In the gear train of a robot's main axis, this shaft joins the first reduction to the second.

Positions are measured from the inner face of the inner bearing, toward the outer one.
- Bearings 15 × 32 × 9 mm lie at −9 to 0 and at 53 to 62.
- The driving wheel has a 17 mm bore with a keyway for a 5 × 5 × 14 key. It lies from 2 to 20, and its hub is 30 mm across. Its bore has a 0.5 mm chamfer at each end.
- The driven wheel has 80 teeth, module 1.5, shift −0.3, on a centre distance of 71.25 mm. It has two rings of teeth, together from 34 to 50.6, which springs turn against opposite flanks with about 350 N.
- Second reduction: 80:15.
- Torque 16 N m rated, 32 N m peak, reversing, at 600 rpm.
- Gear oil. Build 3,000 a year, three per robot.

The output needs 15 teeth of module 1.5 with a shift of +0.3. Their root circle is 19.65 mm. A loose pinion on a 17 mm seat would have 1.3 mm of metal under its teeth, so I cut the teeth into the shaft. They run from 34 to 51 and cover both rings of the driven wheel.

The body beside them is 19 mm, just under the root circle, so the hob runs out freely. It also gives a 1 mm shoulder to stop the driving wheel at 20, and one of 2 mm for the outer bearing at 53.

The shoulder at 20 has a chamfer of only 0.1 mm, so that it stops the wheel squarely. A chamfer of 0.5 mm, as on the other edges, would end the flat at 18 mm, just where the wheel's face begins outside the chamfer of its bore, and the two would meet only on an edge. At 0 it would leave the inner bearing a flat up to 16 mm, while the rounded corner of its ring can reach 16.2 mm, so that edge has 0.1 mm too. The flats reach 18.8 and 16.8 mm.

The wheel's seat is 0.04 mm over size. Over the 17 mm of bore between the chamfers that holds roughly 155 N m at a friction of 0.12, nearly five times the peak. The key is the safeguard.

Reversing load and constant contact on both flanks call for case-hardened 16MnCr5. Seats and flanks are ground between the same centres, so the teeth run true to the bearings. Each end needs a centre hole for this, ISO 6411 A2.5/5.3, which the program leaves out. Each end stops 1 mm inside its bearing.

The part in CadQuery (millimetres):

```python
"""First shaft."""

import math
import cadquery as cq

PRESS = 0.04
SEAT = 0.01
LEAD = 0.5
STOP_EDGE = 0.1  # chamfer on the shoulders that stop the wheel and the inner bearing, to leave them a flat
FIRST_PINION = (1.5, 15, 0.3)
BACKLASH = 0.02  # off each gear's ground or lapped teeth: 0.04 a mesh, as much as 0.055 of centre distance
FIRST_BEARING = (15, 32, 9)
FIRST_KEY = (5, 5, 14)
TRAIN_WIDTH = 53


def polar(r, angle):
    return r * math.cos(math.radians(angle)), r * math.sin(math.radians(angle))


def tip(gear):
    return gear[0] * (gear[1] + 2 + 2 * gear[2])


def key_seat(body, key, d, z):
    """A seat for a round-ended key on the +x side of a shaft."""
    seat = (
        cq.Workplane("YZ", origin=(d / 2 - 0.6 * key[1], 0, z))
        .slot2D(key[2], key[0], 90)
        .extrude(0.6 * key[1] + 0.1)
    )
    return body.cut(seat)


def half_tooth(module, count, shift, r):
    """Half the angle of a 20 degree involute tooth at a radius, in degrees."""
    pressure, pitch_r = math.radians(20), module * count / 2
    roll = math.acos(min(pitch_r * math.cos(pressure) / r, 1))
    thickness = module * (math.pi / 2 + 2 * shift * math.tan(pressure)) - BACKLASH
    return math.degrees(thickness / 2 / pitch_r + math.tan(pressure) - pressure - math.tan(roll) + roll)


def teeth(body, gear, start, end):
    """Spur teeth, with one tooth on +x."""
    module, count, shift = gear
    top, root = tip(gear) / 2 + 0.05, tip(gear) / 2 - 2.25 * module
    foot = module * count / 2 * math.cos(math.radians(20))
    radii = [foot + (top - foot) * share for share in (0, 0.08, 0.25, 0.5, 0.75, 1)]
    flank = [(r, half_tooth(module, count, shift, r)) for r in radii]
    step = 360 / count
    left = [polar(r, a) for r, a in flank]
    right = [polar(r, step - a) for r, a in flank]
    gap = (
        cq.Workplane("XY", origin=(0, 0, start))
        .moveTo(*left[0])
        .spline(left[1:], includeCurrent=True)
        .lineTo(*polar(top + module / 2, step / 2))
        .lineTo(*right[-1])
        .spline(right[-2::-1], includeCurrent=True)
        .lineTo(*polar(root, step - flank[0][1]))
        .lineTo(*polar(root, flank[0][1]))
        .close()
        .extrude(end - start)
    )
    for k in range(count):
        body = body.cut(gap.rotate((0, 0, 0), (0, 0, 1), k * step))
    return body


d, _, width = FIRST_BEARING
bearing_r = (d + SEAT) / 2
wheel_r = (17 + PRESS) / 2
shoulder_r = 19 / 2
pinion_r = tip(FIRST_PINION) / 2
bottom, top = 1 - width, TRAIN_WIDTH + width - 1

profile = [
    (0, bottom),
    (bearing_r - LEAD, bottom),
    (bearing_r, bottom + LEAD),
    (bearing_r, 0),
    (wheel_r - STOP_EDGE, 0),
    (wheel_r, STOP_EDGE),
    (wheel_r, 20),
    (shoulder_r - STOP_EDGE, 20),
    (shoulder_r, 20 + STOP_EDGE),
    (shoulder_r, 34),
    (pinion_r - LEAD, 34),
    (pinion_r, 34 + LEAD),
    (pinion_r, 51 - LEAD),
    (pinion_r - LEAD, 51),
    (shoulder_r, 51),
    (shoulder_r, TRAIN_WIDTH - LEAD),
    (shoulder_r - LEAD, TRAIN_WIDTH),
    (bearing_r, TRAIN_WIDTH),
    (bearing_r, top - LEAD),
    (bearing_r - LEAD, top),
    (0, top),
]

shaft = cq.Workplane("XZ").polyline(profile).close().revolve(360, (0, 0, 0), (0, 1, 0))
shaft = key_seat(shaft, FIRST_KEY, 17, 11)
result = teeth(shaft, FIRST_PINION, 34, 51)
```
